- Fixes a thruster's propeller to a plain shaft end by friction, so that it comes off with hand tools.
- Distances run outward from the shaft's tip. The shaft is 6 across for the last 9.2 mm, then 8.
- A steel sleeve in the hub surrounds the collet. Its bore tapers 1:5, from 10.8 across at 8 inboard of the tip to 9.6 at 2 inboard.
- An M5 lock nut, 6.2 high, on a 2 mm washer pulls the collet into the sleeve. The washer seats 5 outboard of the tip. The nut is tightened to 1.5 N m above its running torque, and the collet must not spin with it.
- A fixed ring, bore 16, surrounds the inboard end.
- Peak torque 0.67 N m together with 117 N of thrust.
- Sea water. Yearly need: 140.

Torque at the shaft's 3 mm radius and thrust together ask √(223² + 117²) = 252 N of friction. The nut pulls with about 1,500 N, and the 1:5 cone turns that into roughly 900 N on the shaft.

It is turned from 316 for the sea. The outside tapers from 11 to 8.6. Two crossed slits, 0.8 wide and 8.5 long, split it into four fingers and stop 0.5 short of the shaft's tip, so the sleeve presses only where the collet can close. The bore is reamed to 5.98.

The M5 stud is 9 long, enough for washer and nut. A relief of 3.8 behind its thread lets the tool run out and carries 1,500 / 11.3 = 132 MPa. A 2.5 hexagon socket in the tip takes a key, which holds the collet while the nut turns.

The part in build123d (millimetres):

```python
"""Collet. Z is its axis: the shaft's tip lies at z = -42, and outboard is toward -Z."""

import math
from build123d import *

NUT_SEAT = -47
COLLET_TOP = -33
SHAFT_END = 6
SHAFT_TIP = -42
CUT = Mode.SUBTRACT


def outline(points, radius=0):
    """A polygon. A third number rounds that corner, or chamfers it if negative."""
    ends = []
    for k, p in enumerate(points):
        r, here = p[2] if len(p) > 2 else radius, Vector(p[:2])
        a, b = ((Vector(q[:2]) - here).normalized() for q in (points[k - 1], points[(k + 1) % len(points)]))
        half = math.radians(a.get_angle(b)) / 2
        back = r / math.tan(half) if r > 0 else -r
        crown = here + (a + b).normalized() * (r / math.sin(half) - r) if r > 0 else None
        ends.append((here + a * back, crown, here + b * back))
    with BuildSketch() as sketch:
        with BuildLine():
            for k, (start, crown, end) in enumerate(ends):
                if (start - ends[k - 1][2]).length > 1e-6:
                    Line(ends[k - 1][2], start)
                if crown is not None:
                    ThreePointArc(start, crown, end)
                elif start != end:
                    Line(start, end)
        make_face()
    return sketch.sketch


def oblong(x0, x1, y0, y1, radius=0):
    return outline([(x0, y0), (x1, y0), (x1, y1), (x0, y1)], radius)


def centred(length, width, radius=0, inset=0):
    return oblong(inset - length / 2, length / 2 - inset, inset - width / 2, width / 2 - inset, radius)


def discs(d, spots=((0, 0),), bore=0):
    with BuildSketch() as sketch, Locations(*spots):
        Circle(d / 2)
        if bore:
            Circle(bore / 2, mode=CUT)
    return sketch.sketch


def slab(sketch, low, high, mode=Mode.ADD, on=Plane.XY):
    """Extrudes a sketch between two heights over a plane."""
    extrude((on.offset(low) * sketch).faces(), high - low, dir=on.z_dir, mode=mode)


def spin(profile, mode=Mode.ADD):
    """Revolves (diameter, z) corners about Z."""
    revolve((Plane.XZ * outline([(p[0] / 2, *p[1:]) for p in profile])).faces(), Axis.Z, mode=mode)


def polar(r, degrees):
    return r * math.cos(math.radians(degrees)), r * math.sin(math.radians(degrees))


COLLET_D, COLLET_TAPER, COLLET_NECK = 11, 1 / 5, NUT_SEAT + 2
COLLET_SLIT, COLLET_TIP, COLLET_BORE, COLLET_KEY = 0.8, NUT_SEAT - 9, SHAFT_END - 0.02, 2.5  # a key in its tip holds it while the nut goes on


def on_cone(z):
    return COLLET_D - COLLET_TAPER * (COLLET_TOP - z), z


def make_collet_blank():
    with BuildPart() as blank:
        spin([(COLLET_BORE, COLLET_TOP), on_cone(COLLET_TOP), on_cone(COLLET_NECK), (3.8, COLLET_NECK), (3.8, NUT_SEAT), (5, NUT_SEAT), (5, COLLET_TIP, -0.5), (0, COLLET_TIP),
              (0, SHAFT_TIP - 0.8), (SHAFT_END - 0.2, SHAFT_TIP - 0.8), (SHAFT_END - 0.2, SHAFT_TIP - 0.2), (COLLET_BORE, SHAFT_TIP - 0.2)])
        slab(discs(COLLET_KEY), COLLET_TIP, COLLET_TIP + COLLET_KEY + 1, CUT)
    return blank.part


def hexagon(across):
    return outline([polar(across / math.sqrt(3), 60 * k) for k in range(6)])


with BuildPart() as collet:
    add(make_collet_blank())
    slab(centred(14, COLLET_SLIT) + centred(COLLET_SLIT, 14), SHAFT_TIP + 0.5, COLLET_TOP, CUT)
    slab(hexagon(COLLET_KEY), COLLET_TIP, COLLET_TIP + COLLET_KEY, CUT)

result = collet.part
```
